This rod carries the piston's force to the tool plate of a 12 mm air cylinder. 5,000 a year. Datum: the piston's front face, z = 0, plate toward +z.

- Behind z = 0: piston and disc, 8.4 mm together, bored 3 mm, then an M3 lock nut 4 mm high. An O-ring 3 x 0.8 sits in the piston's face, in a pocket 4.8 mm wide at the mouth.
- Bush bore 6 mm; lip seal 5.7 mm across when free, pushed over by the rod's front end on assembly.
- The plate's seat is 6 mm across with its floor at z = 40.3. An M3 screw enters 4.7 mm from there.
- Retracted, only z = 34.8 to 39.3 is open to a 5 mm spanner.
- Loads: 113 N push; 360 N pull at the stop; 280 N·mm of bending at the bush.
- Air may be damp.

The pull at the stop passes through an M3 thread at each end: 360 N / 5.0 mm² = 72 MPa, which 303 stainless carries, and 303 turns cleanly. The body is 5.96 mm for 0.04 mm of play in the bush; bending there is 280 / 20.8 = 13 MPa.

The rear stud is 13.3 mm long. Piston, disc and nut take 12.4 mm and leave 0.9 mm showing. The shoulder bears outside the O-ring's pocket.

The seal rules the front end. It tapers at 30 degrees to 5.5 mm, smaller than the free lip, so the lip rides up instead of catching. Two flats 5 mm apart and 2.5 mm long take the spanner. They run out toward the piston in 30 degree ramps for the same reason, ending at z = 35.8, outside the cap when retracted. The M3 hole is tapped 7.5 mm deep. Grinding and polishing finish the surface on which the seal runs.

The part in build123d (millimetres):

```python
"""Piston rod. The shoulder for the piston is at z = 0."""

from math import radians, tan
from build123d import *

STROKE = 20
EDGE = 0.3
SEAL_RAMP = 30
PISTON_PLAY = 0.02
GUIDE_RING_L = 1.7
MAGNET_T = 1.5
MAGNET_PLAY = 0.2
HUB_L = GUIDE_RING_L + MAGNET_PLAY + MAGNET_T
REAR_FLANGE_T, FRONT_FLANGE_T = 0.7, 1
SEAL_GROOVE_W = 2.2
SEAL_GROOVE_AT = HUB_L + REAR_FLANGE_T
PISTON_T = SEAL_GROOVE_AT + SEAL_GROOVE_W + FRONT_FLANGE_T
DISC_T = 1.1
BUFFER_T = 3.6
BUFFER_PROUD = 1
CAP_L = 12.5
SPIGOT_L = 1.3
BUFFER_AT = CAP_L + SPIGOT_L + BUFFER_PROUD - BUFFER_T
BARREL_L = STROKE + 2 * (SPIGOT_L + BUFFER_PROUD) + PISTON_T + DISC_T
BODY_L = BARREL_L + 2 * CAP_L
YOKE_GAP = 4.5
ROD_D, RUNNING_PLAY = 6, 0.04
ROD_SEAT_L = 1
M3 = 3
M3_CORE = 2.5
DISC_AT = BUFFER_AT + BUFFER_T
PISTON_AT = DISC_AT + DISC_T
ROD_AT = PISTON_AT + PISTON_T
YOKE_AT = BODY_L + YOKE_GAP
ROD_L = YOKE_AT + ROD_SEAT_L - ROD_AT
ROD_STUD_L = 13.3
ROD_END_D = 5.5  # smaller than the rod seal's lip
ROD_TAP_L, ROD_DRILL_L = 7.5, 9
ROD_FLATS, ROD_FLATS_L, ROD_FLATS_AT = 5, 2.5, 1.2  # for a 5 mm spanner; they run out in ramps for the rod seal
DOWN = (Align.CENTER, Align.CENTER, Align.MAX)


def half_section(points):
    """Half of a round piece's section, from (diameter, z) pairs."""
    with BuildSketch(Plane.XZ) as sketch:
        Polygon(*[(d / 2, z) for d, z in points], align=None)
    return sketch.sketch


def blind_hole(d, mouth, depth, point=118):
    """Half section of a hole drilled downward from z = mouth."""
    tip = mouth - depth - d / 2 / tan(radians(point / 2))
    return half_section([(0, mouth), (d, mouth), (d, mouth - depth), (0, tip)])


def ramp_length(small, large, angle=SEAL_RAMP):
    """The length of a cone between two diameters."""
    return (large - small) / 2 / tan(radians(angle))


d, flats_end = ROD_D - RUNNING_PLAY, ROD_L - ROD_FLATS_AT - ROD_FLATS_L
with BuildPart() as rod:
    revolve(half_section([(0, 0), (d, 0), (d, ROD_L - ramp_length(ROD_END_D, d)), (ROD_END_D, ROD_L), (0, ROD_L)]), Axis.Z)
    Cylinder((M3 - PISTON_PLAY) / 2, ROD_STUD_L, align=DOWN)
    chamfer(rod.edges().sort_by(Axis.Z)[0], EDGE)
    revolve(blind_hole(M3_CORE, ROD_L, ROD_DRILL_L), Axis.Z, mode=Mode.SUBTRACT)
    with Locations((0, 0, ROD_L)):
        CounterSinkHole(M3 / 2, M3 / 2 + EDGE, ROD_TAP_L, 90)
    with BuildSketch(Plane.XZ):
        Polygon((ROD_D / 2, ROD_L - ROD_FLATS_AT), (ROD_FLATS / 2, ROD_L - ROD_FLATS_AT), (ROD_FLATS / 2, flats_end), (ROD_D / 2, flats_end - ramp_length(ROD_FLATS, ROD_D)), align=None)
        mirror(about=Plane.YZ)
    extrude(amount=ROD_D / 2, both=True, mode=Mode.SUBTRACT)

result = rod.part
```
